- This gear turns the turret of a glazing manipulator by driving a bought slewing ring from inside.
- Ring: 85 internal teeth, module 6, pressure angle 20°, teeth 60 mm wide. The gear's axis is 204 mm from the ring's.
- Motor shaft: 32 mm diameter, with a 40 mm shoulder that lies 1 mm inside the lower edge of the ring's teeth. The shaft ends 51 mm above that shoulder.
- Key: 10 x 8 x 50 mm, standing 3 mm out of the shaft.
- A 50 mm washer with one M10 screw in the shaft's end must clamp the gear to the shoulder.
- Turret torque is 3 kN m in both directions, at 1 rpm.
- The motor can be shifted to set the mesh. The gear is greased and enclosed.
- Six a year.

A centre distance of 204 mm at module 6 leaves 85 - 17 teeth, so the gear has 17. That is also about the fewest a 20° hob cuts without undercutting. The ratio is 5, and the gear carries 600 N m.

At the 51 mm pitch radius that is 11.8 kN on a tooth. Over a 52 mm face the root sees about 125 MPa, which suits 42CrMo4. The blank is turned, hobbed, and broached for the key.

The 52 mm width also makes the clamping work: it stands 1 mm past the shaft's end, so the washer presses on the gear and not on the shaft. The face stays within the ring's 60 mm.

The teeth are cut 0.4 mm thin for backlash. The keyway is 10.08 mm wide and reaches 19.3 mm from the axis, which leaves 24 mm of steel below the tooth roots. The key's flank bears 37.5 kN on the 3 x 50 mm that stands in the gear. That is 250 MPa, still below the yield point of the gear and of a C45 key.

The model, in FreeCAD:

```python
"""Slew pinion."""

import math
import FreeCAD as App
import Part
from FreeCAD import Vector

MODULE = 6
PINION_TEETH = 17
PINION_W = 52
BACKLASH = 0.4
MOTOR_SHAFT = 32
KEY_W = 10
KEY_OUT = 3
KEYWAY_W, KEYWAY_TO = KEY_W + 0.08, MOTOR_SHAFT / 2 + KEY_OUT + 0.3


def polar(radius, angle):
    return Vector(radius * math.cos(math.radians(angle)), radius * math.sin(math.radians(angle)), 0)


def line(start, end):
    return Part.LineSegment(start, end).toShape()


def arc(start, through, end):
    return Part.Arc(start, through, end).toShape()


def tangent_arc(start, direction, end):
    """Arc from start to end that leaves start along the unit vector direction."""
    chord = end - start
    bisector = direction + chord * (1 / chord.Length)
    return arc(start, start + bisector * (chord.Length / bisector.Length ** 2), end)


def gear_outline(teeth, root, tip, play):
    """Involute teeth of 20 degrees between two radii, the first on +x; each is play thinner at the pitch circle."""
    pitch = MODULE * teeth / 2
    base = pitch * math.cos(math.radians(20))

    def involute(r):
        a = math.acos(min(base / r, 1))
        return math.tan(a) - a

    def half(r):
        return math.degrees((math.pi * MODULE / 2 - play) / (2 * pitch) + involute(pitch) - involute(r))

    run_out, edges = 3, []
    for k in range(teeth):
        middle, following = k * 360 / teeth, (k + 1) * 360 / teeth
        rising, falling = [
            [polar(r, middle + side * half(r)) for r in (base, (base + tip) / 2, tip)]
            for side in (-1, 1)
        ]
        edges += [arc(*rising), line(rising[2], falling[2]), arc(*falling[::-1])]
        left, right = middle + half(base), following - half(base)
        # the hob's root fillets
        edges += [
            line(polar(base, left), polar(root + MODULE / 2, left)),
            tangent_arc(polar(root + MODULE / 2, left), polar(-1, left), polar(root, left + run_out)),
            line(polar(root, left + run_out), polar(root, right - run_out)),
            tangent_arc(polar(root + MODULE / 2, right), polar(-1, right), polar(root, right - run_out)),
            line(polar(root + MODULE / 2, right), polar(base, right)),
        ]
    return Part.Face(Part.Wire(edges))


pitch = MODULE * PINION_TEETH / 2
pinion = gear_outline(PINION_TEETH, pitch - 1.25 * MODULE, pitch + MODULE, BACKLASH).extrude(Vector(0, 0, PINION_W))
pinion = pinion.cut(Part.makeCylinder(MOTOR_SHAFT / 2, PINION_W))
pinion = pinion.cut(Part.makeBox(KEYWAY_TO, KEYWAY_W, PINION_W, Vector(0, -KEYWAY_W / 2, 0)))

result = pinion
Part.show(result)
```
